A gang of six cultivator discs is a loose stack of discs, spacers and bearing rings. Your piece runs through the middle and holds it together as one turning axle. We build 300 such gangs a year.

From the outer face of the first disc to the outer face of the last is 1,021 mm. A loose 15 mm washer goes outside each. The bearing rings have a 38.15 mm bore and are 51.8 mm outside; the spacers that meet them are bored out to 43 mm there. All other joints have a 39 mm bore and faces 110 mm across. The next gang is close, so stay within 95 mm of the outer discs.

A stone can push one disc sideways with 5 kN at its rim, 254 mm from the axis, and the joints must not open. Worn discs are changed on the farm, from either end. Soil packs round everything.

The bearings settle the diameter: a 38.1 mm bar slides through their 38.15 mm rings. What remains is the clamp force.

The side push makes 5 kN x 254 mm = 1,270 N·m at a joint. Beside a bearing the face is only 51.8 mm outside and 43 mm inside. It stays shut while the clamp force acts within 10.9 mm of its centre, so I need 1,270 / 0.0109 = 117 kN. I tighten to about 130 kN. On a 1-1/2-6 UNC thread, with some 910 mm² of stress area, that is 143 MPa, easy for C45.

Both ends are threaded, so a gang can be opened from either side. Each end stands 62 mm beyond its disc: 15 mm for the washer, 41 mm for a self-locking nut and 6 mm to spare. The thread runs the whole 62 mm, so the nut cannot run out of thread before the stack is tight. The rod is plain bar, 1,145 mm long, painted with its threads and the lengths that the bearing rings slide over masked.

CAD program (OpenSCAD, mm):

```openscad
// Tie rod 6.

$fn = 96;

DISC_THICK = 5;
DISC_PITCH = 203.2;
TIE_ROD = 38.1;
ROD_END = 62;

discs = 6;

end = (discs - 1) * DISC_PITCH + DISC_THICK + ROD_END;

translate([0, 0, -ROD_END])
    cylinder(d = TIE_ROD, h = end + ROD_END);
```
